This part carries a reactor coil and insulates it from the core, for 525 V and a 3 kV test, at class F heat and through a varnish bake; 18,000 are needed a year. The coil is 84 turns of flat wire, 4.9 x 2.51 mm, in five layers that need 88.2 mm of length and 12.8 mm of build, with its inner end rising at the front centre. The part slides over a limb and straps measuring 40 x 53 mm, in a 94.7 mm high space with steel rails 4.8 mm beyond each end, is fixed by 16 mm wide wedges of 0.6° taper at front and rear, and has neighbours at 80 mm centres.

Glass-filled PPS bears the heat and the oven, and the quantity repays a mould. The bobbin is 94.4 mm high over its flanges, with 90 mm between them for the wire.

The bore is 40.8 x 53.8 mm at its waist and opens at 0.6° both ways, as mould draft. Two channels, 1 mm clear of the straps at the foot, take the wedges and share that taper.

The tube is 45 x 60 mm outside, with 4.5 mm corners. Its faces are bowed, by 1.5 mm at front and rear, because flat wire pulls tight only over a curve. Flanges of 76 x 88 mm cover the coil and stay 4 mm from the next bobbin.

Slots 7.5 mm wide let the wire's end out, with ribs stiffening the fingers between them. Collars 3 mm high lengthen the surface path from the slots to the straps, and stop short of the rails.

CAD program (CadQuery, mm):

```python
"""Bobbin."""

from math import radians, tan
import cadquery as cq

LIMB_W = 40
STACK = 51
STRAP_T = 1
RAIL_Y = STACK / 2 + STRAP_T
LAYER_TURNS = 17
TURN_PITCH = 5
COIL_H = (LAYER_TURNS + 1) * TURN_PITCH
DRAFT = 0.6
SLOPE = tan(radians(DRAFT))
BORE_PLAY, BORE_R = 0.8, 2  # over limb and straps at the bore's waist
FORMER_W, FORMER_D, FORMER_R, SIDE_CROWN, FACE_CROWN = 45, 60, 4.5, 0.4, 1.5  # crowned, so that the wire lies tight
FLANGE_W, FLANGE_D, FLANGE_T, FLANGE_R = 76, 88, 2.2, 8
LEAD_SLOT_W, LEAD_SLOT_PITCH, FINGER_R = 7.5, 16.5, 3.5
NOTCH_W, NOTCH_Y = 6, FORMER_D / 2 + 0.1  # takes the middle slot down to the first layer
COLLAR_H, COLLAR_T, COLLAR_FOOT, COLLAR_TOP = 3, 1.8, 68, 50
RIB_T, RIB_L, CORNER_RIB_X = 1.6, 11, 23.5
RIB_X = (-CORNER_RIB_X, -LEAD_SLOT_PITCH / 2, LEAD_SLOT_PITCH / 2, CORNER_RIB_X)
ROOT_R = 0.6  # between tube and flange
WEDGE_W = 16
CHANNEL_T = 1
BOBBIN_H = COIL_H + 2 * FLANGE_T


def former_outline():
    """The outside of the bobbin's tube."""
    x, y = FORMER_W / 2 - SIDE_CROWN, FORMER_D / 2 - FACE_CROWN
    return (
        cq.Sketch()
        .arc((x, -y), (FORMER_W / 2, 0.0), (x, y))
        .arc((x, y), (0.0, FORMER_D / 2), (-x, y))
        .arc((-x, y), (-FORMER_W / 2, 0.0), (-x, -y))
        .arc((-x, -y), (0.0, -FORMER_D / 2), (x, -y))
        .assemble()
        .vertices()
        .fillet(FORMER_R)
    )


def bobbin_bore():
    """The upper half of the bore, which widens from its waist."""
    w, d = LIMB_W + BORE_PLAY, 2 * RAIL_Y + BORE_PLAY
    grow = BOBBIN_H / 2 * SLOPE
    waist = cq.Sketch().rect(w, d).vertices().fillet(BORE_R)
    mouth = cq.Sketch().rect(w + 2 * grow, d + 2 * grow).vertices().fillet(BORE_R + grow)
    return cq.Workplane().placeSketch(waist, mouth.moved(cq.Location((0, 0, BOBBIN_H / 2)))).loft()


def wedge_channels():
    """Both channels, as one taper from the bobbin's foot up through its collars."""
    w, d, h = WEDGE_W + BORE_PLAY, 2 * (RAIL_Y + CHANNEL_T), BOBBIN_H + COLLAR_H
    return (
        cq.Workplane("XY", origin=(0, 0, -BOBBIN_H / 2))
        .rect(w, d)
        .workplane(offset=h)
        .rect(w + 2 * h * SLOPE, d + 2 * h * SLOPE)
        .loft(ruled=True)
    )


inner, outer = COIL_H / 2, BOBBIN_H / 2
slot_l = (FLANGE_D - FORMER_D) / 2 - 2 * ROOT_R
slot_y = (FLANGE_D - slot_l) / 2
slot_mouth = LEAD_SLOT_W + 2 * slot_l * SLOPE
slot_x = (-LEAD_SLOT_PITCH, 0, LEAD_SLOT_PITCH)
end_x = FLANGE_W / 2 - FLANGE_D / 2 * SLOPE

# lead slots
slots = (
    cq.Sketch()
    .push([(x, -slot_y) for x in slot_x])
    .trapezoid(slot_mouth, slot_l, 90 - DRAFT)
    .push([(x, slot_y) for x in slot_x])
    .trapezoid(slot_mouth, slot_l, 90 - DRAFT, angle=180)
)
bobbin = (
    cq.Workplane("XY", origin=(0, 0, inner))
    .polyline([
        (FLANGE_W / 2, 0), (end_x, FLANGE_D / 2), (-end_x, FLANGE_D / 2),
        (-FLANGE_W / 2, 0), (-end_x, -FLANGE_D / 2), (end_x, -FLANGE_D / 2),
    ])
    .close()
    .extrude(FLANGE_T)
    .edges("|Z and (>Y or <Y)")
    .fillet(FLANGE_R)
    .cut(cq.Workplane("XY", origin=(0, 0, inner)).placeSketch(slots).extrude(FLANGE_T))
    .edges("|Z")
    .filter(lambda e: abs(e.Center().y) > FLANGE_D / 2 - 0.01 and abs(e.Center().x) < CORNER_RIB_X)
    .fillet(FINGER_R)
)

# draft on the flange's inner face
bobbin = bobbin.cut(
    cq.Workplane("YZ")
    .polyline([
        (0, inner), (FLANGE_D, inner + FLANGE_D * SLOPE), (FLANGE_D, 0),
        (-FLANGE_D, 0), (-FLANGE_D, inner + FLANGE_D * SLOPE),
    ])
    .close()
    .extrude(FLANGE_W, both=True)
)

bobbin = (
    bobbin.union(cq.Workplane().placeSketch(former_outline()).extrude(outer))
    .edges(cq.selectors.BoxSelector(
        (-FORMER_W / 2 - 0.5, -FORMER_D / 2 - 0.5, inner - 0.5),
        (FORMER_W / 2 + 0.5, FORMER_D / 2 + 0.5, outer - 1),
    ))
    .fillet(ROOT_R)
)

# collars
collar = (
    cq.Workplane("XZ", origin=(0, FORMER_D / 2 - COLLAR_T, 0))
    .polyline([
        (-COLLAR_FOOT / 2, outer), (COLLAR_FOOT / 2, outer),
        (COLLAR_TOP / 2, outer + COLLAR_H), (-COLLAR_TOP / 2, outer + COLLAR_H),
    ])
    .close()
    .extrude(-COLLAR_T)
)
for x in RIB_X:  # a rib on each finger
    collar = collar.union(
        cq.Workplane("YZ", origin=(x, 0, 0))
        .polyline([(FORMER_D / 2, outer), (FORMER_D / 2 + RIB_L, outer), (FORMER_D / 2, outer + COLLAR_H)])
        .close()
        .extrude(RIB_T / 2, both=True)
    )

notch = cq.Workplane("XY", origin=(0, -NOTCH_Y - 2 * ROOT_R, outer - 2 * FLANGE_T)).box(
    NOTCH_W, 2 * ROOT_R, 2 * FLANGE_T, centered=(True, False, False)
)

result = (
    bobbin.union(collar)
    .union(collar.mirror("XZ"))
    .cut(bobbin_bore())
    .mirror("XY", union=True)
    .cut(wedge_channels())
    .cut(notch)
)
```
